- Joins a fine capillary to the much wider inlet of an evaporator, in a refrigeration circuit filled with R134a.
- Datum: the evaporator tube's end face, on its axis. Distances run rearward, away from the evaporator.
- Evaporator tube: stainless steel, 8 mm outside, 6.8 mm bore, straight for more than 30 mm before its end.
- Capillary: copper, 2.0 mm outside, on the same axis. Its end stands 2 mm behind the datum, and it begins to bend 13.7 mm behind it.
- A foam sleeve made for 8 mm pipe is pushed over the evaporator tube and must cover this joint too.
- Pressure reaches 16 bar. The evaporator hangs in a bath that works from -20 to 200 °C.
- Both joints are permanent and must not leak gas.
- 2,000 a year, one in each bath.

The gap between a 2.0 mm capillary and a 6.8 mm bore is too wide for brazing filler to bridge, so a small plug fills it. It is turned from 8 mm copper bar, and both joints are brazed, which suits a bath that reaches 200 °C.

An 8 mm long spigot of 6.7 mm diameter enters the evaporator, with 0.05 mm all round for the filler. At 16 bar the gas pushes on it with 1.6 × π/4 × 6.8² = 58 N. Over π × 6.7 × 8 = 168 mm² of joint that is 0.35 MPa.

A shoulder stops the spigot at the tube's end face. Behind it the body keeps the bar's 8 mm, flush with the tube, so the foam sleeve slides over both. The body is 12 mm long and ends 1.7 mm before the capillary's bend.

One 2.1 mm hole runs straight through. The capillary fills 10 mm of it, again with 0.05 mm all round.

The model, in CadQuery:

```python
"""Reducer. It takes the capillary into the evaporator."""

import cadquery as cq

TUBE_D = 8
TUBE_WALL = 0.6
SOCKET_DEEP = 8
REDUCER_L = 20
CAPILLARY_D = 2

bore, spigot = CAPILLARY_D / 2 + 0.05, TUBE_D / 2 - TUBE_WALL - 0.05

result = (
    cq.Workplane("XY")
    .circle(TUBE_D / 2)
    .circle(bore)
    .extrude(REDUCER_L - SOCKET_DEEP)
    .union(cq.Workplane("XY").circle(spigot).circle(bore).extrude(-SOCKET_DEEP))
)
```
